- Ends the downward travel of a fruit-picking robot's lift, part-way along a hollow upright rail. Carries two buffers and a limit sensor.
- Datum: rail's back z = 0, channel centre y = 0, buffer face x = 0.
- Channel: ledges at z 40.5, walls at y ±22.5, overhanging lips from z 47.5. The walls are 2.5 mm thick and can be reached from outside.
- Two 8 mm rods run at y ±18.5, z 35. The belt's teeth pass at z 47.7.
- The carriage's end face spans y ±17, z 41 to 51.5. A 2 mm pin on it, at y 0, z 43, enters the sensor.
- Buffers: 9 mm across, M3 studs 5 mm long.
- Sensor: 13.4 wide, 5 thick, M3 screw 14 mm behind the buffer face, lead out at the back.
- Load: 470 N steady, taken as double in a crash.
- 10 a year.

Everything has to fit between the rods and the moving belt, so the stop is a shallow block that rests on the channel's two ledges. It is 44.5 mm wide in the 45 mm channel and its top is at z 46.8, 0.9 mm under the belt's teeth.

A keel 27 mm wide drops between the rods, 1 mm clear of each. It gives the sensor's screw 6 mm of thread below a groove whose floor is at z 40. The groove is 13.6 mm wide and runs the full 40 mm length, so the lead leaves straight out of the back. With the sensor on that floor, the pin at z 43 meets its slot.

The buffers' M3 holes lie at y ±12, z 42.7, in front of the carriage's solid end. Two more M3 holes in one side take screws through the rail's wall. In a crash they share 940 N: 940 / (2 x 5 mm²) = 94 MPa in shear. The push acts 22.5 mm off that wall, so the front screw also takes about 800 N of tension, 160 MPa.

It is milled from 6061-T6 from both faces, then tapped in a jig.

CAD program (FreeCAD, mm):

```python
"""Lift stop. Lies on the ledges of the mast's channel, under the belt, and is screwed to one wall."""

import math
import FreeCAD as App
import Part
from FreeCAD import Vector

PITCH = {3: 0.5, 4: 0.7, 5: 0.8, 6: 1, 8: 1.25}  # ISO coarse threads
TAP_DRILL = {3: 2.5, 4: 3.3, 5: 4.2, 6: 5, 8: 6.8}
DRILL_POINT = 140
SLIDER_GAP = 1.5
SENSOR_W = 13.4
SENSOR_SCREW = 14

# Mast
BAR_T = 10.5
WALL = 2.5
SIZE = 50  # of the square rail
UNDER = SIZE + SLIDER_GAP  # slider's underside and belt's back
LEDGE = UNDER - BAR_T - 0.5  # over the rods, under the roller bar


def grid(xs, ys):
    return [(x, y) for x in xs for y in ys]


def both(*sizes):
    return [s * v for v in sizes for s in (-1, 1)]


LIFT_STOP_L, LIFT_STOP_Z, LIFT_STOP_KEEL, LIFT_STOP_SEAT = 40, (34, 46.8), 27, 40
LIFT_STOP_SCREWS, LIFT_STOP_BUFFERS = grid((-16, -32), [43.7]), grid(both(12), [42.7])
DOWN = (0, 0, -1)


def drilled_depth(size, depth):
    """How deep the drill's full diameter goes: three pitches past a blind thread."""
    return depth + 3 * PITCH[size]


def tapped(at, along, size, depth, through=False):
    at, along = Vector(*at), Vector(*along)
    cutter = Part.makeCylinder(size / 2, depth, at, along)
    if through:
        return cutter
    r, drilled = TAP_DRILL[size] / 2, drilled_depth(size, depth)
    point = Part.makeCone(r, 0, r / math.tan(math.radians(DRILL_POINT / 2)), at + along * drilled, along)
    return cutter.multiFuse([Part.makeCylinder(r, drilled, at, along), point])


def span(size):
    """From and to; a single size is centred."""
    return size if isinstance(size, tuple) else (-size / 2, size / 2)


def slab(x, y, z):
    spans = [span(size) for size in (x, y, z)]
    return Part.makeBox(*(b - a for a, b in spans), Vector(*(a for a, b in spans)))


LIFT_STOP_SIDE = SIZE / 2 - WALL


def lift_stop_holes():
    holes = [tapped((-SENSOR_SCREW, 0, LIFT_STOP_SEAT), DOWN, 3, LIFT_STOP_SEAT - LIFT_STOP_Z[0], True)]
    holes += [tapped((0, y, z), (-1, 0, 0), 3, 6) for y, z in LIFT_STOP_BUFFERS]
    return holes + [tapped((x, -LIFT_STOP_SIDE, z), (0, 1, 0), 3, 9) for x, z in LIFT_STOP_SCREWS]


stop = slab((-LIFT_STOP_L, 0), (-LIFT_STOP_SIDE, LIFT_STOP_SIDE - 0.5), (LEDGE, LIFT_STOP_Z[1]))
stop = stop.fuse(slab((-LIFT_STOP_L, 0), LIFT_STOP_KEEL, LIFT_STOP_Z))
stop = stop.cut(slab((-LIFT_STOP_L, 0), SENSOR_W + 0.2, (LIFT_STOP_SEAT, LIFT_STOP_Z[1]))).removeSplitter()
for hole in lift_stop_holes():
    stop = stop.cut(hole)

result = stop.removeSplitter()
Part.show(result)
```
